Mains, data and air enter our sheet loader at the end of its floor track, through panel fittings. Please design the plate that holds them; 20 a year.

It closes part of an arch 280 mm wide in the track's painted steel end piece. Take the plate's middle as origin, x across the track. Four tapped M6 holes wait at (±153, ±22). Behind the arch a cable trough runs from x = -129 to -51, and the lines should come straight out of it.

The fittings are a mains inlet with an M25 neck and a nut 30 mm across flats, and a data socket and an air union, each with an M16 neck and a 19 mm nut. Necks are 16 mm long. An M5 earth screw must bond the plate, and through it the track. Expect plugs to be tugged by hand, and dust.

Flat steel, 3.04 mm thick, is stiff enough for a hand's tug and leaves most of each 16 mm neck for its nut. It is laser-cut in one go and zinc-plated. Paint would insulate the earth screw, while zinc keeps the contact bare. From the plate the bond reaches the track only through the four M6 screws, so the end piece's tapped holes must be masked when it is painted.

At 330 x 70 mm the plate laps the 280 mm arch by 25 mm at each side, enough for the M6 screws.

All three fittings sit in front of the trough: mains at (-106, 10), data at (-66, 14) and air at (-78, -14). The nearest two centres are 30 mm apart, so the 19 mm nuts turn freely, and the mains nut clears both. Each hole is 0.5 mm over its thread. The earth screw's 5.5 mm hole is at (-130, -12), close to the mains inlet, so its lead stays short.

CAD program (CadQuery, mm):

```python
"""Inlet plate."""

import cadquery as cq

GA11 = 3.04
CLEAR = {3: 3.4, 4: 4.5, 5: 5.5, 6: 6.6, 8: 9, 10: 11, 12: 13.5, 16: 17.5}


def grid(dx, dy, x=0, y=0):
    """The four corners of a pattern dx by dy about (x, y)."""
    return [(x + i * dx / 2, y + j * dy / 2) for i in (-1, 1) for j in (-1, 1)]


INLET_PLATE = (330, 70)
INLET_SCREWS = grid(306, 44)
INLET_EARTH = (-130, -12)
INLETS = {"Mains inlet": ((-106, 10), 25), "Bus socket": ((-66, 14), 16), "Air inlet": ((-78, -14), 16)}  # place and thread


def holes(body, points, d):
    return body.cut(cq.Workplane("XY").pushPoints(points).circle(d / 2).extrude(GA11))


plate = cq.Workplane("XY").rect(*INLET_PLATE).extrude(GA11).edges("|Z").fillet(5)
for at, neck in INLETS.values():
    plate = holes(plate, [at], neck + 0.5)
plate = holes(plate, INLET_SCREWS, CLEAR[6])
plate = holes(plate, [INLET_EARTH], CLEAR[5])

result = plate
```
